Two opposed springs store the energy of a snap-action switch. This part turns their push into rotation, through 150°.

Datum: its axis, at the inner face of a steel back wall; Z into the box.
- The wall is 1.5 mm thick with an 8.3 mm hole, the only bearing at this end. A fixed plate lies at Z −4.
- Each spring acts through a flat guide, 2.5 mm thick, with its middle at Z 9.5 and a 5.3 mm eye. The eyes must turn on opposite points at 8.5 mm radius.
- Each spring pushes with up to 509 N, directly inward at dead centre.
- The coils come within 5 mm of each eye's centre and reach down to Z 0.5.
- Between Z 11 and 15 a second part takes off the torque, up to 5.3 N m, at the same two points. Between them the middle must stay free for the guides.
- 10,000 throws, each ending in a shock.
- 20,000 a year.

The shape is an arm with two pins and a journal, and at this volume it comes finished from a zinc die. Turned pins pressed into a steel arm would add pieces and operations.

The arm is 5 mm thick and rounded to 4.5 mm about each pin, 0.5 mm clear of the coils. Its 8 mm journal passes through the wall and ends 1.5 mm short of the plate behind.

The pins are 5 mm across and run up to Z 15, through the guides and into the second part. Between those the torque puts 5300 / 17 = 312 N on each pin over a lever of 3.5 mm. That bends it with 1.1 N m, or about 90 MPa. This is the springs' steady load alone: the shock that ends each throw comes on top, and is not worked out. The first castings must therefore bear 10,000 throws in the switch before the part is released. Collars below the guides hold them at their height with 0.2 mm of play and stiffen the pins' roots.

A tapered hole through the middle keeps the journal's wall near 2 mm, so that it casts soundly. The pins' 0.5° draft frees them from the die.

The model, in build123d:

```python
"""Crank. Drawn at dead centre, with Z 0 at the fixed plate, 4 mm behind the back wall's inner face. It runs in that wall, and its pins carry the spring guides"""

from contextlib import contextmanager
from build123d import *

DRAFT = 0.5
FOOT_T = 2.5
CASE_T = 1.5
INSIDE = FOOT_T + CASE_T
CRANK_R, CRANK_W, CRANK_TOP, CRANK_JOURNAL, PIN_D, PIN_TOP = 8.5, 9, 9.2, 4, 5, 19
SPRING_Z = 13.5
GUIDE_T = 2.5
CUT = Mode.SUBTRACT
at = Plane.XY.offset


@contextmanager
def drafted(start, end, angle=DRAFT, mode=Mode.ADD):
    """A sketch at height start, extruded up or down to end with draft, so that it narrows on the way."""
    with BuildSketch(at(start)) as sketch:
        yield
    way = Plane((0, 0, start), z_dir=(0, 0, end - start))
    prisms = [Solid.extrude(face, (0, 0, end - start)) for face in sketch.sketch.faces()]
    add([prism.draft([f for f in prism.faces() if abs(f.normal_at().Z) < 0.5], way, angle) for prism in prisms], mode=mode)


rear = INSIDE + 0.2
with BuildPart() as crank:
    with drafted(rear, CRANK_TOP, 1):
        SlotCenterToCenter(2 * CRANK_R, CRANK_W, rotation=90)
    with drafted(rear, rear - 2.7):
        Circle(CRANK_JOURNAL)
    with drafted(CRANK_TOP, SPRING_Z - GUIDE_T / 2 - 0.2, 5):
        with GridLocations(0, 2 * CRANK_R, 1, 2):
            Circle(3.6)
    with drafted(CRANK_TOP, PIN_TOP):
        with GridLocations(0, 2 * CRANK_R, 1, 2):
            Circle(PIN_D / 2 + 0.04)
    with drafted(CRANK_TOP, 0, 2, mode=CUT):
        Circle(2.2)

result = crank.part
```
